A video transmitter, 25 mm wide and 50 g, rides behind the deck of a six-rotor drone on this plate, held by a 16 mm strap, with its aerial passing through near the tail end. The plate lies on the deck, which ends near y = 25 (x across, y aft, from midway between the middle motors), and is held by M3 screws at (±15, 15) and (0, −4); rear propellers of 127 mm turn about (±69, 110) and nothing may come within 10 mm of their circles. In a 28 g landing the transmitter, centred near y = 40, weighs 13.8 N. The colleges that fly these drones outdoors take 3,000 a year, and low mass matters.

To surround the two post screws, the plate is 38.6 mm wide over the deck. Behind it 28 mm is enough, just wider than the transmitter. It ends at y = 53.5. Its rear corners are then about 17 mm outside the propeller circles.

In 1 mm 7075-T6 the weakest line is at the deck's edge, near y = 24, where about 22 mm of width remains beside a window: 13.8 × 16 / (22 × 1²/6) = 60 MPa. That is about an eighth of the 500 MPa yield.

Two pairs of strap slots, 23 mm long and 2.6 mm wide, sit over the deck and behind it. They are 18.2 mm apart inside, so the strap turns in under the transmitter. A 10 mm hole at y = 46 passes the aerial. Three arrow-shaped windows lighten the centre line. The part is pure flat profile, so it is laser-cut, then tumbled to take the sharpness off the slots, and anodised.

The part in build123d (millimetres):

```python
"""Rear plate."""

from build123d import *

PLATE_T = 1
NOOK_R = 1.5  # least inside corner of an outline
CUT_R = 1  # least corner of a window
SCREW_HOLE = 3.2
REAR_POST = (15, 15)
REAR_CENTRE_SCREW = (0, -4)
ARROW = [(0, -7.2, CUT_R), (7.5, 6.6, CUT_R), (0, 2.3, CUT_R)]
TIE_W = 2.6
REAR_OUTLINE = [(0, -8.5, 0), (19.3, -8.5, 10), (19.3, 20, 6), (14, 25.5, NOOK_R), (14, 53.5, 3), (0, 53.5, 0)]
REAR_TIES = [(10.4, y, 23, TIE_W, 90) for y in (7, 39.3)]
AERIAL_HOLE = (0, 46, 10)
REAR_ARROWS_Y = (7, 21, 35)


def both(*points):
    """Each point and its mirror image; a point on the centre line counts once."""
    return [(side * x, y) for x, y in points for side in ((1, -1) if x else (1,))]


def rounded_polygon(corners):
    with BuildSketch(mode=Mode.PRIVATE) as shape:
        Polygon(*[(x, y) for x, y, _ in corners], align=None)
        for x, y, radius in corners:
            if radius:
                fillet(shape.vertices().sort_by_distance((x, y, 0))[0], radius)
    return shape.sketch


def symmetric(half):
    """A whole outline from its +x half, which starts and ends on the centre line."""
    corners = half + [(-x, y, radius) for x, y, radius in reversed(half[1:-1])]
    return rounded_polygon([(x, y, radius) for x, y, radius in corners if x or radius])


def cut_outs(slots=(), holes=(), windows=()):
    """Slots, round holes and windows of the +x half, with their mirror images."""
    with BuildSketch(mode=Mode.PRIVATE) as cuts:
        for x, y, length, width, angle, *corner in slots:
            with Locations((x, y)):
                if corner:
                    RectangleRounded(length, width, corner[0], rotation=angle)
                else:
                    SlotOverall(length, width, rotation=angle)
        for x, y, diameter in holes:
            with Locations((x, y)):
                Circle(diameter / 2)
        for window in windows:
            add(rounded_polygon(window))
        mirror(about=Plane.YZ)
    return cuts.sketch


outline = REAR_OUTLINE
ties = REAR_TIES
holes = [AERIAL_HOLE]
arrows_y = REAR_ARROWS_Y
screws = (REAR_POST, REAR_CENTRE_SCREW)

with BuildPart() as part:
    extrude(symmetric(outline), amount=PLATE_T)
    extrude(cut_outs(ties, holes), amount=PLATE_T, dir=(0, 0, 1), mode=Mode.SUBTRACT)
    with BuildSketch():
        with Locations([(0, y) for y in arrows_y]):
            add(symmetric(ARROW))
    extrude(amount=PLATE_T, mode=Mode.SUBTRACT)
    with Locations(both(*screws)):
        Hole(SCREW_HOLE / 2)

result = part.part
```
